- Seat for the battery inside a firefighting robot's hull. It keeps the battery from sliding forward or back.
- Datum: centre of the battery's footprint.
- Battery: steel case, 400 mm long, 216 wide, 190 high, edges rounded 5 mm; 29 kg. It is lowered in from above.
- Below: two aluminium bearers 19 mm wide, lying across the robot 110 mm ahead and behind. Each has M6 threads 128 mm to left and right.
- Above: two straps hold the battery down and sideways. Their feet, 38 mm wide, share those screws and lie on this part.
- Room: 361 mm between the hull's sides; the motors start 279 mm ahead.
- Load: a 5 g stop, 1.42 kN along the robot.
- Dry, some condensation.
- 20 a year.

The straps already hold the battery down and sideways, so this part only needs a floor and two end stops. One sheet with both ends folded up does that, without welds.

The end stops are 30 mm high. Above the case's rounded edge the 1.42 kN acts about 16 mm over the floor, which makes 23 N m at the bend. Across 278 mm of 2.28 mm sheet that is about 95 MPa, well under the yield of 5052-H32. The steel case is stiff, so the floor between the bearers hardly bends.

Inside, the tray is 406 mm long. The 3 mm left at each end lets the battery go down without jamming.

The floor is 278 mm wide, so that the strap feet rest on it wholly beside the battery, with 11 mm of metal outside each screw's centre. Four 6.6 mm holes match the bearers. The blank is laser-cut and folded to a 3 mm inside radius.

CAD program (CadQuery, mm):

```python
"""Battery tray. x points forward, y up and z to the right; the origin is on the floor's underside, one sheet thickness below the centre of the battery's footprint."""

import cadquery as cq

THIN = 2.28
CLEAR = {3: 3.4, 4: 4.5, 5: 5.5, 6: 6.6, 8: 9, 10: 11}
BATTERY = (400, 216, 190)
BEARER_X = 110
STRAP_Y = 128
TRAY_Y = 139

THIN_R = 3
TRAY_X = BATTERY[0] / 2 + 3 + THIN
TRAY_HEIGHT = 30

inside = (
    cq.Workplane("XY")
    .box(2 * (TRAY_X - THIN), TRAY_HEIGHT, 2 * TRAY_Y, centered=(True, False, True))
    .edges("|Z and <Y")
    .fillet(THIN_R)
    .translate((0, THIN, 0))
)

tray = (
    cq.Workplane("XY")
    .box(2 * TRAY_X, TRAY_HEIGHT, 2 * TRAY_Y, centered=(True, False, True))
    .edges("|Z and <Y")
    .fillet(THIN_R + THIN)
    .cut(inside)
)

# Holes through the floor
tray = (
    tray.copyWorkplane(cq.Workplane("XZ"))
    .rarray(2 * BEARER_X, 2 * STRAP_Y, 2, 2)
    .hole(CLEAR[6])
)

result = tray
```
